- Keeps the top lid of a pool robot shut; opened by the fingers of one hand.
- Datum: the catching edge of a fixed keeper: y to the rear, z up from its underside, x from the middle.
- The keeper is 22 wide and reaches from y 0 to 3; 9 mm are free below it.
- The lid offers two screw bosses at x ±20, y 18.8, with their ends at z 15.
- The button fills a notch in the top skin: x ±47.9, skin at z 28.4, lid's edge at y 0.6. In front lies an open hand hole.
- Springs and water pressure lift the lid with 33 N at the latch, all the time it runs.
- Pool water and sun; opened after every cycle. 60,000 a year.

A separate button, spring and hook would be three pieces. Acetal bends again and again without tiring, so one moulding does it all.

A plate is screwed under the lid's bosses. From it, two straps lead forward to the button and the hook: each 10 mm wide, 1.6 thick and 10 long between its ends. Fingers in the hand hole lift a lip under the button's front edge. The straps bend 8°, which strains them about 1.1% on average and 1.4% at their rear ends, as the fingers pull some 23 mm ahead of these. The barb swings forward some 2.4 mm, clear of its 1.6 mm hold.

The 33 N act 8 mm ahead of the straps' rear ends and make about 31 MPa there. They pull the barb further under the keeper, so the lid can't work itself open. Creep under that lasting load is to be tested.

The button is hollow, 94 mm wide, with a rounded top edge. The hook's arm tapers so that the mould can reach the barb without a slide.

The model, in build123d:

```python
"""Lid latch, drawn where it sits in the robot: the brief's datum, the keeper's catching edge, lies at x 0, y 67.2, z 256."""

from math import radians, tan
from build123d import *

DRAFT = 0.7  # degrees, on walls along a mould's pull
SHUT = 4  # degrees, where a mould's halves shut on each other
CLEAR = 4.3
CROWN = [(-30, 284.5, 54), (0, 285, 46), (35, 284, 41), (72, 283, 39), (113, 281, 33), (156, 280, 23), (198, 282, 14.5), (240, 288, 11), (265, 292.5, 11), (290, 294.5, 11)]
TRIM_PROUD = 1
LATCH_HALF = 47
LATCH_ROOT = (70, 273)
LATCH_LIP = 268
LATCH_SCREWS = (20, 86)


def curve(table, at, column=1):
    """The value at `at` on a smooth curve through the table's rows that never overshoots them."""
    xs, ys = [r[0] for r in table], [r[column] for r in table]
    rates = [(b - a) / (q - p) for a, b, p, q in zip(ys, ys[1:], xs, xs[1:])]
    slopes = [rates[0], *(2 * p * q / (p + q) if p * q > 0 else 0 for p, q in zip(rates, rates[1:])), rates[-1]]
    k = max([0] + [i for i in range(len(xs) - 1) if xs[i] <= at])
    h = xs[k + 1] - xs[k]
    t = min(max((at - xs[k]) / h, 0), 1)
    return (1 + 2 * t) * (1 - t) ** 2 * ys[k] + t * (1 - t) ** 2 * h * slopes[k] + t * t * (3 - 2 * t) * ys[k + 1] + t * t * (t - 1) * h * slopes[k + 1]


def wire(*runs):
    """A closed outline. A pair of numbers is a corner; a list of three is an arc, a longer list a spline."""
    runs = [[Vector(p) for p in r] if isinstance(r, list) else [Vector(r)] for r in runs]
    edges = []
    for run, following in zip(runs, runs[1:] + runs[:1]):
        if len(run) > 1:
            edges.append(Edge.make_three_point_arc(*run) if len(run) == 3 else Edge.make_spline(run))
        if (run[-1] - following[0]).length > 1e-6:
            edges.append(Edge.make_line(run[-1], following[0]))
    return Wire(edges)


def prism(outline, z0, z1, on=Plane.XY):
    """The outline pushed from z0 to z1, without draft."""
    return Solid.extrude(on.offset(z0) * Face(outline), on.z_dir * (z1 - z0))


def taper(outlines, heights, on=Plane.XY):
    """Straight flanks from each outline to the next."""
    return Solid.make_loft([on.offset(z) * w for w, z in zip(outlines, heights)], ruled=True)


def drafted(corners, z0, z1, r=0, on=Plane.XY, draft=DRAFT):
    """A polygon with corner radius r at z0, narrowing toward z1."""
    way = 1 if z1 > z0 else -1
    face = Face(wire(*[(x, y * way) for x, y in corners]))
    face = face if face.normal_at().Z > 0 else Face(wire(*[(x, y * way) for x, y in corners[::-1]]))
    face = face.fillet_2d(r, face.vertices()) if r else face
    return Solid.extrude_taper(face, (0, 0, abs(z1 - z0)), draft).moved(on.location * Pos(0, 0, z0) * Rot(90 - 90 * way, 0, 0))


def rib(x0, x1, y0, y1, z0, z1, r=0, on=Plane.XY, draft=DRAFT):
    """A block of these sizes at z0, narrowing toward z1."""
    return drafted([(x0, y0), (x1, y0), (x1, y1), (x0, y1)], z0, z1, r, on, draft)


def box(x0, x1, y0, y1, z0, z1, on=Plane.XY):
    return prism(wire((x0, y0), (x1, y0), (x1, y1), (x0, y1)), z0, z1, on)


def peg(d, z0, z1, at=(0, 0), on=Plane.XY, draft=DRAFT):
    """A round post or core pin, d across at z0, narrowing toward z1."""
    root, high = Plane(on.from_local_coords((*at, z0)), x_dir=on.x_dir, z_dir=on.z_dir * (z1 - z0)), abs(z1 - z0)
    return Solid.make_cone(d / 2, d / 2 - high * tan(radians(draft)), high, root) if draft else Solid.make_cylinder(d / 2, high, root)


def rod(d, z0, z1, at=(0, 0), on=Plane.XY):
    return peg(d, z0, z1, at, on, 0)


def both(*shapes):
    """The shapes, and their mirror images on the other side."""
    return [*shapes, *(s.mirror(Plane.YZ) for s in shapes)]


def crown(x, y):
    return curve(CROWN, y) - curve(CROWN, y, 2) * (abs(x) / 150) ** 3.2


def latch_button(inset):
    """The button at the back of the hand hole, less the inset."""
    edge = lambda g: wire([(-LATCH_HALF + g, 50.5 + g), (0, 52 + g), (LATCH_HALF - g, 50.5 + g)], (LATCH_HALF - g, 66 - g), (-LATCH_HALF + g, 66 - g))
    top = crown(0, 60) + TRIM_PROUD - inset
    return taper([edge(g + inset * (1 - g / 7)) for g in (0, 0.25, 0.9, 2, 3.8)], [LATCH_ROOT[1] + 2.4 - inset / 4, top - 4.6, top - 2.4, top - 1, top - 0.2])


def lid_latch_taper():
    """The latch's arm narrows with the cavity's steel that reaches its barb."""
    return rib(-10, 10, 50, LATCH_ROOT[0] + 5, LATCH_ROOT[1], 250, draft=SHUT)


root_y, root_z = LATCH_ROOT
x, y = LATCH_SCREWS
arm = root_y - 6.2
with BuildPart() as latch:
    add(latch_button(0))
    add(latch_button(2.2), mode=Mode.SUBTRACT)
    lip = lambda half, g: wire([(-half, 50.6 + g), (0, 52.1 + g), (half, 50.6 + g)], [(half, 52.6 - g), (0, 54.1 - g), (-half, 52.6 - g)])
    add(taper([lip(LATCH_HALF - 0.1, 0), lip(LATCH_HALF - 3, 0.2)], [root_z + 2.6, LATCH_LIP]))  # the fingers lift it by this lip
    add(box(-30, 30, arm, 66, root_z - 0.8, root_z + 3))
    add(both(box(11, 21, 65, root_y + 7, root_z - 0.8, root_z + 0.8)))  # two straps that bend
    add([box(-30, 30, root_y + 6, root_y + 8, root_z - 4.2, root_z + 0.8), box(-30, 30, root_y + 7, y + 7, root_z - 4.2, root_z - 2)])
    barbed = wire((arm, root_z), (arm + 2.5, root_z), (arm + 2.8, 255.6), (arm + 5, 255.6), (arm + 5, 254.9), (arm + 2, 251), (arm + 0.3, 251))
    add(prism(barbed, -11, 11, Plane.YZ) & lid_latch_taper())
    add(both(rod(CLEAR, 260, 280, (x, y))), mode=Mode.SUBTRACT)

result = latch.part
```
